- Job: stiffen the angle bracket that carries one end of a patrol robot's bumper, so that its corner can't fold shut.
- Bracket: 3 mm aluminium sheet, 66 mm wide. From its outer corner, one leg runs 60 mm down the robot's wall and the other 62 mm straight out under the bumper. The inside bend radius is 3 mm.
- Keep clear of two M6 screw heads, 20 mm either side of the bracket's middle and 33 mm down, and of an M5 nut 18 mm out, which may sit 23 mm to either side.
- Load: up to 370 N downward on one bracket, acting 90 mm out from the wall, when someone presses on the bumper's end.
- Outdoors, in rain and road dirt.
- 240 a year.

At 90 mm, 370 N bends the corner with 33 N m. The bracket alone has a section modulus of 66 × 3² / 6 = 99 mm³, so it would see 336 MPa. That is far above the yield of 5052 sheet, at about 190. A web across the corner gives it depth.

One web on the bracket's middle is enough, and it leaves both screw heads and the nut free. It is 3 mm 5052, like the bracket, so the two weld evenly. It is laser-cut and tumbled, with no bends.

The web is 55 mm deep near the wall and tapers outward. Its inner corner is cut off by 5 mm, to pass the 3 mm bend without touching it. Both ends stop 2 mm short of the bracket's edges, which leaves room for the weld to run round. The tips are 5 mm blunt, because a sharp point would melt away in welding.

The model, in build123d:

```python
"""Bumper gusset, laid on its side: x runs out from the wall and y up, both from the bracket's outer corner."""

from build123d import *

WALL = 3
BRACKET_SIZE = (66, 60, 62)


def outline(points, radius=0):
    area = sum(a[0] * b[1] - a[1] * b[0] for a, b in zip(points, [*points[1:], points[0]]))
    with BuildSketch() as shape:
        Polygon(*(points if area > 0 else points[::-1]), align=None)
        if radius:
            fillet(shape.vertices(), radius)
    return shape.sketch


_, drop, reach = BRACKET_SIZE
with BuildPart() as gusset:
    extrude(outline([(WALL, -WALL - 5), (WALL, 2 - drop), (WALL + 5, 2 - drop), (reach - 2, -WALL - 5), (reach - 2, -WALL), (WALL + 5, -WALL)]), amount=WALL)

result = gusset.part
```
